Cases on a roller conveyor are halted by a blade that an air cylinder lifts 40 mm between two rollers. With the top of the lowered cylinder head as datum, the head is 30 mm long in the case's direction and 70 mm wide, with two M6 threads 50 mm apart across the line; the 50 mm rollers lie 101.6 mm apart, evenly before and behind the head, with their axes 33 mm and their tops 58 mm up. Cardboard cases 190 to 330 mm wide run along a rail 127 mm to one side of the head's centre and strike with up to 300 N, food is packed above, and 50 cells a year each need one.

Cardboard would rub paint off next to food, so the blade is 3 mm stainless 304, laser cut, folded once and passivated.

It is 52 mm high: lowered, it rests 6 mm under the roller tops, and raised it stands 34 mm above them. The upright is 220 mm wide, so it meets even the narrowest case over most of its front. Its outer face stands 19.5 mm from the head's centre, which leaves 6 mm to the roller.

The foot is only 76 mm wide, to suit the cylinder's head. The upright widens 9 mm up, above the bend, so only the narrow part needs folding. A blow of 300 N at mid-height of the raised contact acts on a 32 mm lever, and gives 84 MPa in the 76 x 3 mm root. Tumbling takes the sharpness off the cut edges.

The model, in FreeCAD:

```python
"""Stop blade."""

import math

import FreeCAD as App
import Part
from FreeCAD import Vector

X = Vector(1, 0, 0)
Z = Vector(0, 0, 1)
CLEAR = {3: 3.4, 4: 4.5, 5: 5.5, 6: 6.6, 8: 9, 10: 11, 12: 13.5, 16: 17.5}
SHEET = 3
STOP_HOLES = 50
BLADE, BLADE_ROOT, BLADE_FOOT, BLADE_HIGH = 220, 76, 36, 52


def about(middle, size):
    return middle - size / 2, middle + size / 2


def folded(x, thick, ends):
    """The section of folded sheet with a square turn, run along X between its ends; the inner radius is one thickness."""
    start = -BLADE_FOOT / 2
    inner, outer = about(BLADE_FOOT / 2, thick)
    bend_y, bend_z = inner - thick, 2 * thick

    def point(y, z):
        return Vector(x, y, z)

    def bend(r):
        """The quarter turn from the foot up to the blade."""
        s = r * math.sqrt(0.5)
        return Part.Arc(
            point(bend_y, bend_z - r),
            point(bend_y + s, bend_z - s),
            point(bend_y + r, bend_z),
        ).toShape()

    section = Part.Wire([
        Part.makeLine(point(start, 0), point(bend_y, 0)),
        bend(2 * thick),
        Part.makeLine(point(outer, bend_z), point(outer, BLADE_HIGH)),
        Part.makeLine(point(outer, BLADE_HIGH), point(inner, BLADE_HIGH)),
        Part.makeLine(point(inner, BLADE_HIGH), point(inner, bend_z)),
        bend(thick),
        Part.makeLine(point(bend_y, thick), point(start, thick)),
        Part.makeLine(point(start, thick), point(start, 0)),
    ])
    return Part.Face(section).extrude(X * (ends[1] - ends[0]))


def make_stop_blade():
    root = about(0, BLADE_ROOT)
    blade = folded(root[0], SHEET, root)
    plate = Part.makeBox(
        BLADE, SHEET, BLADE_HIGH - 3 * SHEET,
        Vector(-BLADE / 2, BLADE_FOOT / 2 - SHEET / 2, 3 * SHEET),
    )
    blade = blade.fuse(plate).removeSplitter()
    holes = [
        Part.makeCylinder(CLEAR[6] / 2, SHEET, Vector(x, 0, SHEET), -Z)
        for x in about(0, STOP_HOLES)
    ]
    return blade.cut(holes).removeSplitter()


result = make_stop_blade()
Part.show(result)
```
